In the force motor of a laboratory balance, this piece leads the magnets' flux back round a moving coil and holds the stack together. On its floor stand, from below, a magnet (22 mm across, 4 mm thick), a pole piece (24 mm, 7.5 mm), a second magnet and a 0.5 mm shim, all centred on a 4 mm tube that also enters the block underneath. The coil's ring round the pole piece is 29.6 mm across outside and moves 0.25 mm each way; the mean field at its 28.1 mm diameter is 0.39 T.

Two flat steel covers close the top, level with the shim, with four M3 screws on a 19 mm radius, 30° either side of the long axis. Two M3 screws hold from below on two opposite places of that pattern. Neighbours leave 46 mm across. The air is dry, at 10 to 30 °C; 3,000 a year.

Flux needs iron and the parts are round, so this is a cup turned from low-carbon steel bar and nickel-plated against rust.

The stack is 4 + 7.5 + 4 + 0.5 = 16 mm high. With a 5 mm floor the cup is 21 mm high, and its rim ends level with the shim so the covers lie flat on both. The bore is 32 mm, 1.2 mm clear of the coil's ring all round; a wider gap would weaken the field. The outside is 44 mm, which leaves a 6 mm wall and puts the 19 mm screw radius in its middle.

The gap's flux is 0.39 T × π × 28.1 × 7.5 mm, or 0.26 mWb, and half returns through the floor. At the magnet's edge that meets π × 22 × 5 = 345 mm², about 0.4 T, far below saturation even with leakage.

A 4.03 mm hole fits the centring tube. M3 threads are 7 mm deep, four above and two below.

The model, in FreeCAD:

```python
"""Yoke."""

import FreeCAD as App
import Part
from FreeCAD import Vector
from math import cos, radians, sin

YOKE_D = 44
YOKE_BORE = 32
YOKE_H = 21
YOKE_FLOOR = 5
YOKE_TAP = 7
TUBE_SEAT = 4.03
YOKE_HOLES = [(s * 19 * sin(radians(30)), t * 19 * cos(radians(30))) for s in (-1, 1) for t in (-1, 1)]


def pin(at, d, z0, z1):
    """A round boss or hole, d across, from z0 to z1."""
    return Part.makeCylinder(d / 2, abs(z1 - z0), Vector(*at, min(z0, z1)))


def turned(profile):
    """A closed (r, z) profile revolved about z."""
    points = [Vector(r, 0, z) for r, z in profile]
    face = Part.Face(Part.makePolygon(points + points[:1]))
    return face.revolve(Vector(0, 0, 0), Vector(0, 0, 1), 360)


yoke = turned([(TUBE_SEAT / 2, 0), (YOKE_D / 2, 0), (YOKE_D / 2, YOKE_H), (YOKE_BORE / 2, YOKE_H), (YOKE_BORE / 2, YOKE_FLOOR), (TUBE_SEAT / 2, YOKE_FLOOR)])
for d, depth in ((3, YOKE_TAP), (2.5, YOKE_TAP + 2)):  # M3, for the covers above and the block below
    yoke = yoke.cut([pin(at, d, YOKE_H, YOKE_H - depth) for at in YOKE_HOLES] + [pin((x, y), d, 0, depth) for x, y in YOKE_HOLES if x * y > 0])

result = yoke
Part.show(result)
```
